Job: the sheet for a servo rotor's core, which carries the magnets and takes their torque to the shaft. The core is 38 mm long, in two stacks of 19 mm.

All sizes are from the shaft axis.
- Shaft seat: 14.97 mm across, with two sharp-edged keyways opposite each other, 3 mm wide, floors 6.6 mm from the axis.
- Magnets: ten to a stack, 36° apart, each with a back of 11.15 mm radius that spans 31°, on a 0.05 mm film of adhesive.
- The second stack's magnets must sit 3° round from the first's, to smooth the torque.

Peak torque is 3.82 N m and top speed 6000 rpm. The rotor is balanced later, so the core should add no unbalance of its own. Stacks must leave the press as units; the sheet that ends each one is a separate part, with holes in place of pegs. We need 4.4 million sheets a year.

One sheet should serve both stacks, or the press shop needs two dies. It is stamped from 0.5 mm M400-50A with bonding varnish, 22.2 mm across, which leaves 0.05 mm for adhesive under the magnets.

Ten ribs, 0.8 mm wide and 0.4 mm high, place the magnets. The gap between two magnets' backs is 5°, or 0.97 mm, so each has a little play. The ring of ribs is turned 1.5° from where it would be symmetrical about the tabs. Turn a stack over and they lie 1.5° the other way, which makes the 3° between rows.

Two tabs in the 15 mm bore, 2.9 mm wide, enter the keyways with 0.1 mm to spare at the floor. Each root has a round notch of 0.25 mm radius, centred on the corner. A 0.25 mm rounding there would overlap the keyways' sharp edges by 0.1 mm, and the core wouldn't slide on; the notch clears them by 0.19 mm. Between notch and rounded tip, 0.16 mm of flat is left on each side of a tab. Over the core's 38 mm, one such flat on each tab takes the peak torque at about 45 MPa, which is little for this steel. Being opposite each other, the tabs balance. Four half-sheared pegs at 9.3 mm radius lock the sheets together, and baking the varnish bonds them.

The part in FreeCAD (millimetres):

```python
"""Rotor lamination."""

import math
import FreeCAD as App
import Part
from FreeCAD import Vector

SHEET_T = 0.5
INTERLOCK_D = 1
INTERLOCK_H = 0.25
POLES, STAGGER = 10, 3
CORE_D, CORE_BORE, RIB_W, RIB_H = 22.2, 15, 0.8, 0.4
TABS = 2
TAB_W = 2.9
TAB_AT = 6.7
TAB_NOTCH_R = 0.25  # at the tabs' roots, to clear the keyways' sharp edges
CORE_INTERLOCKS, CORE_INTERLOCK_R = 4, 9.3


def polar(radius, angle):
    return Vector(radius * math.cos(math.radians(angle)), radius * math.sin(math.radians(angle)), 0)


def around(point, count):
    """A point, repeated evenly round the axis."""
    radius, angle = math.hypot(point.x, point.y), math.degrees(math.atan2(point.y, point.x))
    return [polar(radius, angle + 360 * k / count) for k in range(count)]


ROTOR_INTERLOCKS = around(polar(CORE_INTERLOCK_R, 45), CORE_INTERLOCKS)


def ring(edges, count, start=0):
    """A face bounded by a run of edges, repeated evenly round the axis."""
    return Part.Face(Part.Wire([
        edge.rotated(Vector(0, 0, 0), Vector(0, 0, 1), start + 360 * k / count)
        for k in range(count) for edge in edges
    ]))


def rotor_outline():
    """The ring of ribs is turned half the stagger from symmetry about the tabs, so that a pack turned over carries the second row."""
    # One tab, with rounded tips and notched roots, and the bore up to the next tab
    r = SHEET_T / 2
    y = TAB_W / 2
    mid = r * math.sqrt(0.5)
    root = math.sqrt(CORE_BORE ** 2 - TAB_W ** 2) / 2  # where a tab's sides meet the bore
    notch_end = math.degrees(math.asin(TAB_W / CORE_BORE) + 2 * math.asin(TAB_NOTCH_R / CORE_BORE))
    low, high = polar(CORE_BORE / 2, -notch_end), polar(CORE_BORE / 2, notch_end)
    tab = [
        Part.Arc(low, Vector(root + TAB_NOTCH_R, -y, 0), Vector(root - TAB_NOTCH_R, -y, 0)).toShape(),
        Part.LineSegment(Vector(root - TAB_NOTCH_R, -y, 0), Vector(TAB_AT + r, -y, 0)).toShape(),
        Part.Arc(Vector(TAB_AT + r, -y, 0), Vector(TAB_AT + r - mid, -y + r - mid, 0), Vector(TAB_AT, -y + r, 0)).toShape(),
        Part.LineSegment(Vector(TAB_AT, -y + r, 0), Vector(TAB_AT, y - r, 0)).toShape(),
        Part.Arc(Vector(TAB_AT, y - r, 0), Vector(TAB_AT + r - mid, y - r + mid, 0), Vector(TAB_AT + r, y, 0)).toShape()
        if False else
        Part.Arc(Vector(TAB_AT, y - r, 0), Vector(TAB_AT + r - mid, y - r + mid, 0), Vector(TAB_AT + r, y, 0)).toShape(),
        Part.LineSegment(Vector(TAB_AT + r, y, 0), Vector(root - TAB_NOTCH_R, y, 0)).toShape(),
        Part.Arc(Vector(root - TAB_NOTCH_R, y, 0), Vector(root + TAB_NOTCH_R, y, 0), high).toShape(),
        Part.Arc(high, polar(CORE_BORE / 2, 180 / TABS), polar(CORE_BORE / 2, 360 / TABS - notch_end)).toShape(),
    ]
    tab[2] = Part.Arc(Vector(TAB_AT + r, -y, 0), Vector(TAB_AT + r - mid, -y + r - mid, 0), Vector(TAB_AT, -y + r, 0)).toShape()
    bore = ring(tab, TABS)

    # One rib, and the rim up to the next rib
    rib_end = math.degrees(math.asin(RIB_W / CORE_D))
    feet = polar(CORE_D / 2, -rib_end), polar(CORE_D / 2, rib_end)
    tips = Vector(CORE_D / 2 + RIB_H, -RIB_W / 2, 0), Vector(CORE_D / 2 + RIB_H, RIB_W / 2, 0)
    rib = [
        Part.LineSegment(feet[0], tips[0]).toShape(),
        Part.LineSegment(tips[0], tips[1]).toShape(),
        Part.LineSegment(tips[1], feet[1]).toShape(),
        Part.Arc(feet[1], polar(CORE_D / 2, 180 / POLES), polar(CORE_D / 2, 360 / POLES - rib_end)).toShape(),
    ]
    outline = ring(rib, POLES, 180 / POLES + STAGGER / 2)
    return outline.cut(bore).Faces[0]


outline = rotor_outline()
places = ROTOR_INTERLOCKS

lamination = outline.extrude(Vector(0, 0, SHEET_T))
for place in places:
    lamination = lamination.cut(Part.makeCylinder(INTERLOCK_D / 2, INTERLOCK_H, place))
    lamination = lamination.fuse(Part.makeCylinder(INTERLOCK_D / 2, INTERLOCK_H, place + Vector(0, 0, SHEET_T)))

result = lamination
Part.show(result)
```
